Customers bolt their loads to this plate, the moving top of a linear stage. We need 150 a year.

Datum: the plate's centre and the plane of its two seats.

- It rests on two cheeks, x 82 to 90 on either side and 180 mm long. They have M4 threads, 9 mm deep, at x ±86, y ±25 and ±75. 3 mm dowels stand 6 mm proud at (±86, ±65).
- Between the cheeks lies a fixed sheet cover, 0.7 mm above the seats at the centre line and falling 1.2° to both sides. Nothing may touch it, the customer's screws included.
- Fixtures use 32 M6 threads on a 25 mm grid: at x ±75, y ±25, ±50 and ±75; at x ±50, y ±50; at x ±25, y 0, ±25, ±50 and ±75; at x 0, y ±25. They also use 6 mm pins at (±75, 0) and (0, ±75), and 4 mm pins at (±50, 0).
- The load face may stand 12 mm above the seats at most.

Load: 100 kg, centred, and 0.8 kN along y in a crash. The plate must go back to the same place after removal.

Stiffness over the 164 mm between the cheeks decides the thickness. The plate is 10.7 mm thick at the seats. Its underside is vaulted to follow the cover at 1 mm, which leaves 9 mm at the centre. With 981 N on the centre line, a 9 x 180 mm section of aluminium sags about 0.12 mm, so the cover stays clear. It is milled from 6061 plate and anodised.

The 32 M6 threads are 8 mm deep. Only a 5 mm bore goes on below, so a long screw jams before it reaches the cover.

Two dowels on one diagonal locate the plate: one in a round 3.02 mm hole, the other in a slot of 4 x 3.02 mm along the diagonal, which takes up the error in their spacing. The other two stand in 3.2 mm holes and bear only if the plate slips in a crash.

The M4 screws lie 4 mm from the edge, where an 8 mm counterbore would leave no wall. The counterbores therefore open to the sides.

The model, in CadQuery:

```python
"""Table. z counts up from the load face, so the seats lie at z = -10.7.

HEIGHT, TABLE_SEAT and TABLE_RIDGE are heights above the stage's mounting face.
"""

from math import atan2, degrees
import cadquery as cq

PITCH = {2.5: 0.45, 3: 0.5, 4: 0.7, 5: 0.8, 6: 1, 12: 1.5}
CLEARANCE = {2.5: 2.9, 3: 3.4, 4: 4.5, 5: 5.5, 6: 6.6}
COUNTERBORE = {2.5: 5, 3: 6, 4: 8, 5: 10, 6: 11}
DOWEL_SLIP = 0.02
REAM_STOCK = 0.2
REAM_RUN_OUT = 0.8
WIDTH = 180
HEIGHT = 50
SIDES = (-1, 1)
TABLE_L, TABLE_SEAT, TABLE_RIDGE, TABLE_CHAMFER, GRID = 180, 39.3, 41, 1, 25
TABLE_TAP, TABLE_PIN_DEPTH = 8, 6  # a load's screws and pins end above the cover
TABLE_M6 = [(i * GRID, j * GRID) for i, rows in ((-3, (-3, -2, -1, 1, 2, 3)), (-2, (2, -2)), (-1, range(-3, 4)), (0, (1, -1)),
                                                 (1, range(-3, 4)), (2, (2, -2)), (3, (-3, -2, -1, 1, 2, 3))) for j in rows]
TABLE_PINS = {6: [(-3 * GRID, 0), (0, 3 * GRID), (3 * GRID, 0), (0, -3 * GRID)], 4: [(s * 2 * GRID, 0) for s in SIDES]}
CHEEK_X, CHEEK_MID = 82, 86
TABLE_SCREWS = [(s * CHEEK_MID, j * GRID) for s in SIDES for j in (-3, -1, 1, 3)]
TABLE_DOWELS = [(s * CHEEK_MID, t * 65) for s in SIDES for t in SIDES]
LOCATING_DOWELS, SHEAR_DOWELS = TABLE_DOWELS[::3], TABLE_DOWELS[1:3]  # one diagonal sets the table; the other bears only if it slips in a crash
TABLE_SLOT, TABLE_SLOT_DEPTH = (4, 3 + DOWEL_SLIP), 7  # from below, along that diagonal: takes up the error in the dowels' spacing
SHEAR_PLAY = 0.2
M4_SINK = 4.5


def symmetric(half):
    """The corners of an outline, from those of its right half."""
    return half + [(-x, y) for x, y in reversed(half) if x]


def table_slot():
    x, y = LOCATING_DOWELS[1]
    return (
        cq.Workplane("XY", origin=(0, 0, -thick))
        .pushPoints([(x, y)])
        .slot2D(*TABLE_SLOT, angle=degrees(atan2(y, x)))
        .extrude(TABLE_SLOT_DEPTH)
    )


thick = HEIGHT - TABLE_SEAT
table = (
    cq.Workplane("XZ")
    .polyline(symmetric([(0, TABLE_RIDGE - HEIGHT), (CHEEK_X, -thick), (WIDTH / 2, -thick), (WIDTH / 2, 0)]))
    .close()
    .extrude(TABLE_L / 2, both=True)
    .edges("|Y and >Z")
    .chamfer(TABLE_CHAMFER)
    .copyWorkplane(cq.Workplane("XY"))
    # the screws' counterbores open to the sides
    .pushPoints([(x / CHEEK_MID * WIDTH / 2, y) for x, y in TABLE_SCREWS])
    .slot2D(WIDTH - 2 * CHEEK_MID + COUNTERBORE[4], COUNTERBORE[4])
    .cutBlind(-M4_SINK)
    .pushPoints(TABLE_SCREWS)
    .hole(CLEARANCE[4])
    .pushPoints(LOCATING_DOWELS)
    .hole(3 + DOWEL_SLIP)
    .cut(table_slot())
    .pushPoints(SHEAR_DOWELS)
    .hole(3 + SHEAR_PLAY)
    .pushPoints(TABLE_M6)
    .hole(6, TABLE_TAP)
    .pushPoints(TABLE_M6)
    .hole(6 - PITCH[6])
)
for d, points in TABLE_PINS.items():
    table = table.pushPoints(points).hole(d, TABLE_PIN_DEPTH)
    table = table.pushPoints(points).hole(d - REAM_STOCK, TABLE_PIN_DEPTH + REAM_RUN_OUT)

result = table
```
